A radio-controlled truck has solid axles. This part joins the central gear housing to the wheel end and encloses the 5 mm drive shaft. Distances are in mm from the axle's middle.

- Housing: 34 mm bore, face at 17, four M3 threads on a 40 mm circle
- Differential bearing 6800 (10 × 19 × 5) at 15–20
- Shaft bearing 685 (5 × 11 × 5) at 79–84
- Suspension mount: 14 mm bore, 64–72, located by one M3 screw from the side at 68
- Wheel carrier: 14 mm bore, 72–84, held by M3 screws from front and rear at 75.5
- Landing: 135 N upward at the wheel, 163 from the middle, held at 68
- Dirt and water outside
- 40 a year

Everything but the screw holes shares one axis, so it is a turned part in 6061-T6. The spigot and the inner bearing seat are cut in one chucking, which keeps the differential true to the housing.

The mounts fix the outside at 14 mm. A 7 mm bore clears the drive shaft by 1 mm and leaves a 3.5 mm wall, seven pitches of M3 thread for the side screws. The landing moment is 135 × 95 = 12.8 N m. On a section modulus of 253 mm³ that is 51 MPa, far below yield.

The flange is 46 mm across and 3 mm thick. A cone from 26 down to 14 mm carries the bending into it without a sharp step. At the outer end the bearing seat leaves 1.5 mm of wall, which the wheel carrier surrounds. Each bearing seat has a relief behind it that clears the inner ring.

The model, in build123d:

```python
"""Axle tube."""

from math import sqrt
from build123d import *

M3_CLEAR = 3.4
B685 = (5, 6.9, 11, 5)
B6800 = (10, 12.9, 19, 5)
HOUSING_R = 23
HOUSING_HALF = 17
HOUSING_BORE = 34
FLANGE_PCD = 40
FLANGE_T = 3
FLANGE_SCREWS = [(a * FLANGE_PCD / sqrt(8), b * FLANGE_PCD / sqrt(8)) for a in (-1, 1) for b in (-1, 1)]
TUBE_D, TUBE_BORE, TUBE_IN, TUBE_END = 14, 7, 15, 84
HUB_CARRIER_IN = 72
HUB_SCREW_Y = 75.5
MOUNT_T = 8
MOUNT_Y = HUB_CARRIER_IN - MOUNT_T / 2
X = Vector(1, 0, 0)
Z = Vector(0, 0, 1)
DOWN = (Align.CENTER, Align.CENTER, Align.MAX)
CUT = Mode.SUBTRACT


def at(point, z=Z, x=None):
    return Plane(origin=point, x_dir=x, z_dir=z).location


def section(*corners):
    """The half section of a round piece from its corners (diameter, z); a third number chamfers that corner."""
    points, flat = [], [Vector(c[0] / 2, c[1]) for c in corners]
    for k, corner in enumerate(corners):
        sides = (flat[k - 1], flat[(k + 1) % len(flat)])
        points += [flat[k] + (side - flat[k]).normalized() * corner[2] for side in sides] if len(corner) > 2 else [flat[k]]
    with BuildSketch(Plane.XZ) as sketch:
        with BuildLine():
            Polyline(*points, close=True)
        make_face()
    return sketch.sketch


def hole(d, depth, mouth, out=Z):
    with Locations(at(mouth, out)):
        Cylinder(d / 2, depth, align=DOWN, mode=CUT)


flange, floor = HOUSING_HALF + FLANGE_T, TUBE_IN + B6800[3]
with BuildPart() as tube:
    revolve(section((B6800[2], TUBE_IN, 0.3), (HOUSING_BORE - 0.03, TUBE_IN, 0.3), (HOUSING_BORE - 0.03, HOUSING_HALF), (2 * HOUSING_R, HOUSING_HALF), (2 * HOUSING_R, flange, 0.5),
                    (28, flange), (26, flange + 4), (TUBE_D - 0.03, 40), (TUBE_D - 0.03, TUBE_END, 0.3), (B685[2], TUBE_END, 0.2), (B685[2], TUBE_END - B685[3]),
                    (8.5, TUBE_END - B685[3]), (8.5, TUBE_END - B685[3] - 1), (TUBE_BORE, TUBE_END - B685[3] - 1), (TUBE_BORE, floor + 1), (16, floor + 1), (16, floor), (B6800[2], floor)))
    for x, y in FLANGE_SCREWS:
        hole(M3_CLEAR, FLANGE_T, (x, y, flange))
    hole(3, TUBE_D / 2, (TUBE_D / 2, 0, MOUNT_Y), X)
    hole(3, TUBE_D, (TUBE_D / 2, 0, HUB_SCREW_Y), X)

result = tube.part
```
